A drone's drive unit is a thin box, bolted by one wall to the wing tip. The wall is too thin for threads, so a reinforcement inside it must take the bolts and also hold the rear bulkhead.

Datum: the bulkhead's front face and the box's centre line.
- Four M8 bolts, 26 and 226 mm forward, ±43 mm.
- Two 8 mm dowels, 126 mm forward, ±43 mm.
- A cable socket with an M16 × 1 thread, 120 mm forward on the centre line.
- Two M5 screws from the bulkhead, ±43 mm, 6 mm off the wall.
- The box is 128 mm wide inside, with 11 mm corners. Batteries stand 15.5 mm from the wall.
- One edge wall is open for the batteries; beside the bolted wall only a lip 13 mm deep is left of it.
- On landing, a bolt pulls with 900 N and a dowel pushes with up to 3.7 kN.
- A side pull must reach the box's edge walls without bending the thin wall.
- Light; 80 a year.

Only the hole positions need metal, so this is a ladder rather than a full plate. It is laser-cut from 12 mm 6061-T6, and its holes are finished in a drill jig. The thickness gives the M8 threads one and a half diameters and still clears the batteries by 3.4 mm.

Bars 9 mm wide link 17 mm bosses at the bolts and dowels. A 27 mm hub carries the socket's thread. At the rear the two bars widen to 12 mm, because the M5 holes are tapped 12 mm deep into their ends, in line with the bolts.

At the front bolts, two ears 60 mm long reach the box's corners. They are milled to a 12 mm radius to bed there and pass a side pull to the edge walls. On the batteries' side that is only a soft lip, so the closed side is reckoned to take both front bolts' pull, while the wing tip keeps the plate from tilting: 1,800 N × 21 mm / 216 mm³ = 175 MPa in the 9 × 12 mm crossbar, under the alloy's yield of 240 MPa. A dowel bears on 8 × 12 mm: 3,700 / 96 = 39 MPa.

CAD program (build123d, mm):

```python
"""Root plate. Takes the wing's bolts, inside the inboard wall, and carries the rear bulkhead on its end.

X runs forward, with the bulkhead's front face at X = 1024; Y = 0 is the centre line, and the face at Z = 0 lies on the wall.
"""

from collections import namedtuple
from build123d import *

BOND = 0.1
SHOE_BOLT_X, SHOE_BOLT_Y, SHOE_DOWEL_X = (1050, 1250), 43, 1150
HARNESS_X = 1144
NAC_W, NAC_D, NAC_R, NAC_T = 140, 130, 12, 1
NAC_X = (1004, 1388)
REAR_BULK_T = 20
FRONT_BULK_T = 12
ROOT_T, ROOT_BAR, ROOT_BOSS, ROOT_HUB = 12, 9, 17, 27  # bars between bosses for bolts and dowels, and a hub for the harness socket
ROOT_EAR = 60  # at the front bolts two ears reach into the shell's corners, so that its thin wall isn't bent
ROOT_TAP = 12  # two M5 screws hold the rear bulkhead to the root plate's end, in line with the wing's bolts
IN_W, IN_D = NAC_W / 2 - NAC_T, NAC_D / 2 - NAC_T
BAY = (NAC_X[0] + REAR_BULK_T, NAC_X[1] - FRONT_BULK_T)
ROOT_FACE, ROOT_HALF = IN_W - BOND, IN_D - BOND
X = Vector(1, 0, 0)
Z = Vector(0, 0, 1)
BOTH = (1, -1)
UP = (Align.CENTER, Align.CENTER, Align.MIN)
PITCH = {3: 0.5, 4: 0.7, 5: 0.8, 6: 1, 8: 1.25, 14: 2, 16: 1}
Bore = namedtuple("Bore", "kind d depth at along pitch", defaults=[None])  # kind: drill, pilot (blind), flat, ream, tap (blind) or tap through


def mean(pair):
    return (pair[0] + pair[1]) / 2


def extent(pair):
    return pair[1] - pair[0]


def at(point, axis, x=None):
    """The place whose Z is axis."""
    return Plane(point, x_dir=x, z_dir=axis).location


def rod(d, start, along, length, mode=Mode.ADD):
    """A cylinder from a point, in the open builder."""
    with Locations(at(start, along)):
        Cylinder(d / 2, length, align=UP, mode=mode)


def band(xs, ys=(-500, 500), mode=Mode.ADD):
    """A rectangle between limits, in the open sketch."""
    with Locations((mean(xs), mean(ys))):
        Rectangle(abs(extent(xs)), abs(extent(ys)), mode=mode)


def disc(d, *points, mode=Mode.ADD):
    with Locations(*points):
        Circle(d / 2, mode=mode)


def cut_bores(bores):
    """Drills a table of holes in the open builder; a blind thread gets its core hole three pitches deeper."""
    for b in bores:
        lead = 3 if b.kind != "flat" else 0.01
        rod(b.d, Vector(b.at) - Vector(b.along) * lead, b.along, b.depth + lead, Mode.SUBTRACT)
        if b.kind == "tap":
            rod(round(b.d - PITCH[b.d], 1), b.at, b.along, b.depth + 3 * PITCH[b.d], Mode.SUBTRACT)
        if b.kind == "pilot":
            with Locations(at(Vector(b.at) + Vector(b.along) * b.depth, b.along)):
                Cone(b.d / 2, 0, 0.3 * b.d, align=UP, mode=Mode.SUBTRACT)


SHOE_BOLTS = [(x, s * SHOE_BOLT_Y) for x in SHOE_BOLT_X for s in BOTH]
ROOT_BORES = ([Bore("tap through", 8, ROOT_T, (x, y, ROOT_T), -Z) for x, y in SHOE_BOLTS] + [Bore("tap through", 16, ROOT_T, (HARNESS_X, 0, ROOT_T), -Z)]
              + [Bore("ream", 7.98, ROOT_T, (SHOE_DOWEL_X, s * SHOE_BOLT_Y, ROOT_T), -Z) for s in BOTH])
ROOT_EAR_X = (SHOE_BOLT_X[1] - ROOT_EAR / 2, SHOE_BOLT_X[1] + ROOT_EAR / 2)
ROOT_END_BORES = [Bore("tap", 5, ROOT_TAP, (BAY[0] + BOND, s * SHOE_BOLT_Y, ROOT_T / 2), X) for s in BOTH]


def root_blank():
    with BuildPart() as plate:
        with BuildSketch() as plan:
            for y in (SHOE_BOLT_Y, -SHOE_BOLT_Y):
                band(SHOE_BOLT_X, (y - ROOT_BAR / 2, y + ROOT_BAR / 2))
                band((BAY[0] + BOND, SHOE_BOLT_X[0]), (y - ROOT_T / 2, y + ROOT_T / 2))
            for x in (*SHOE_BOLT_X, SHOE_DOWEL_X):
                band((x - ROOT_BAR / 2, x + ROOT_BAR / 2), (-SHOE_BOLT_Y, SHOE_BOLT_Y))
            fillet([v for v in plan.vertices() if abs(v.Y) < SHOE_BOLT_Y - ROOT_BAR / 4 and v.X > BAY[0] + 1 and abs(v.X - SHOE_BOLT_X[0]) > 1], ROOT_BAR)
            disc(ROOT_BOSS, *[(x, s * SHOE_BOLT_Y) for x in (*SHOE_BOLT_X, SHOE_DOWEL_X) for s in BOTH])
            disc(ROOT_HUB, (HARNESS_X, 0))
            for s in BOTH:
                band(ROOT_EAR_X, (s * (SHOE_BOLT_Y - ROOT_BAR / 2), s * ROOT_HALF))
        extrude(amount=ROOT_T)
    return plate.part


with BuildPart() as plate:
    add(root_blank())
    with BuildSketch(Plane.YZ.offset(BAY[0])):  # the ears are rounded to bed in the shell's corners
        with Locations((0, ROOT_FACE)):
            RectangleRounded(2 * ROOT_HALF, 2 * ROOT_FACE, NAC_R)
    extrude(amount=extent(BAY), mode=Mode.INTERSECT)
    cut_bores(ROOT_BORES + ROOT_END_BORES)

result = plate.part
```
